Design the clockwise propeller (seen from above) for a toy quadcopter of about 24.5 g with four rotors. It hangs under its motor and pushes air down.

Heights are from the floor. The motor's 0.8 mm plain shaft points down and ends at z 9.4. The motor housing's underside is at z 13.45. The next rotor's axis is 33 mm away. A leg passes outside the blades; its inner face is 17 mm from the axis at z 8.5.

Hover takes 6.1 g of lift at about 24,000 rpm. Full throttle is 32,000 rpm with 0.5 mN m from the motor. Blades will hit furniture and fingers. The customer must be able to pull it off, push on a new one, and tell it from the anticlockwise type: the arm above carries one dimple for clockwise, two for the other. 200,000 a year.

Two neighbouring discs share 33 mm, so I make the propeller 31.4 mm across and keep 1.6 mm between them. It also clears the leg. Three blades give more area than two on that diameter.

PP is light and bends when it hits something; injection moulding gives the twisted blades directly. They are 0.8 mm thick in the middle and 0.5 at the edges. Their pitch falls from about 39° at 5 mm radius to 28° at 11 mm, as the blade's speed rises outward. At 32,000 rpm a blade of some 0.055 g pulls with about 5 N on 3.5 mm² at its root, about 1.5 MPa.

The bore is 3.5 mm deep. Three flats at 0.74 mm crush onto the 0.8 shaft, so it holds without glue and can be pulled off. A conical mouth guides the shaft in. The hub ends at z 12.9, 0.55 mm below the housing. One dimple on it matches the arm.

The model, in CadQuery:

```python
"""Propeller CW."""

import math
import cadquery as cq

LEAN = 1.5  # draft of outer walls, degrees
MARK_D, MARK_DEPTH = 0.7, 0.2  # one dimple on a clockwise propeller's hub and under its arm, two on an anticlockwise one's
MOTOR_SHAFT = 0.8
MOTOR_E = 5
MOTOR_Z = 14.4  # its front face
BLADE = [(1, -1.1, 8, 1.1, 10.7), (3, -1.7, 7.2, 2.75, 11.1), (5, -1.75, 6.75, 3.6, 11.1), (7.5, -1.75, 6.55, 4.05, 10.5), (11, -1.75, 6.6, 3.6, 9.4), (14.6, -1.65, 6.8, 2.4, 8.7), (15.3, -1.35, 6.95, 2.05, 8.55), (15.65, -0.7, 7.2, 1.4, 8.2)]
BLADE_T, BLADE_EDGE = 0.8, 0.5  # thickness in the middle and at the edges
BLADE_CAMBER = 0.05
HUB_R, HUB_TOP, HUB_WAIST, HUB_NOSE = 2.15, 12.9, 8.7, 6.2
HUB_BORE, HUB_GRIP = MOTOR_SHAFT + 0.06, MOTOR_SHAFT - 0.06  # three flats in the bore crush on the motor's 0.8 shaft


def slope(degrees):
    return math.tan(math.radians(degrees))


def even(rows, count):
    """Rows at even steps, on curves that pass through the given ones and never overshoot them."""
    steps = [math.hypot(b[0] - a[0], max(abs(v - u) for u, v in zip(a[1:4], b[1:4]))) for a, b in zip(rows, rows[1:])]
    rates = [[(v - u) / h for u, v in zip(a, b)] for a, b, h in zip(rows, rows[1:], steps)]
    slopes = [rates[0], *([2 * p * q / (p + q) if p * q > 0 else 0 for p, q in zip(a, b)] for a, b in zip(rates, rates[1:])), rates[-1]]
    out = []
    for i in range(count):
        s, k = i * sum(steps) / (count - 1), 0
        while k < len(steps) - 1 and s > steps[k]:
            s, k = s - steps[k], k + 1
        t, h = s / steps[k], steps[k]
        out.append(tuple((1 + 2 * t) * (1 - t) ** 2 * a + t * (1 - t) ** 2 * h * p + t * t * (3 - 2 * t) * b + t * t * (t - 1) * h * q
                         for a, b, p, q in zip(rows[k], rows[k + 1], slopes[k], slopes[k + 1])))
    return out


def blade_lines(hand):
    """Trailing edge, middle and leading edge of each section. Hand 1 turns anticlockwise, seen from above."""
    ends = [(cq.Vector(r, hand * v0, z0), cq.Vector(r, hand * v1, z1)) for r, v0, z0, v1, z1 in even(BLADE, 30)]
    return [(a, (a + b) * 0.5 + cq.Vector(0, 0, BLADE_CAMBER * abs(b.y - a.y)), b) for a, b in ends]


hand = -1

sections = []
for a, m, b in blade_lines(hand):
    upright = cq.Vector(0, 0, (b - a).Length / abs(b.y - a.y) / 2)
    edge, crown = upright * BLADE_EDGE, upright * BLADE_T
    sections.append(cq.Wire.assembleEdges([
        cq.Edge.makeThreePointArc(a + edge, m + crown, b + edge),
        cq.Edge.makeLine(b + edge, b - edge),
        cq.Edge.makeThreePointArc(b - edge, m - crown, a - edge),
        cq.Edge.makeLine(a - edge, a + edge),
    ]))
blade = cq.Solid.makeLoft(sections)
blades = cq.Workplane("XY").newObject(
    [blade.moved(cq.Location((0, 0, 0), (0, 0, 1), angle)) for angle in (0, 120, 240)]
)

floor, lead_in = MOTOR_Z - MOTOR_E, HUB_BORE / 2 + 0.3
hub = (
    cq.Workplane("XZ")
    .moveTo(0.6, HUB_NOSE)
    .lineTo(0, HUB_NOSE)
    .lineTo(0, HUB_TOP - lead_in)
    .lineTo(lead_in, HUB_TOP)
    .lineTo(HUB_R - 0.05, HUB_TOP)
    .lineTo(HUB_R, HUB_WAIST)
    .spline([(0.6, HUB_NOSE)], tangents=[(-slope(LEAN), -1), (-1, -0.3)], includeCurrent=True)
    .close()
    .revolve(360, (0, 0, 0), (0, 1, 0))
    .rotate((0, 0, 0), (0, 0, 1), 180 - hand * 108)
)

bore = (
    cq.Workplane("XY", origin=(0, 0, floor))
    .circle(HUB_BORE / 2)
    .extrude(HUB_TOP - floor)
    .intersect(
        cq.Workplane("XY", origin=(0, 0, floor))
        .polygon(3, HUB_GRIP * 2)
        .extrude(HUB_TOP - floor)
    )
)

mark = cq.Workplane(obj=cq.Solid.makeCone(
    MARK_D / 2 - 0.05, MARK_D / 2, MARK_DEPTH, pnt=cq.Vector(HUB_R * 2 / 3, 0, HUB_TOP - MARK_DEPTH)
))

result = hub.union(blades).cut(bore).cut(mark)
```
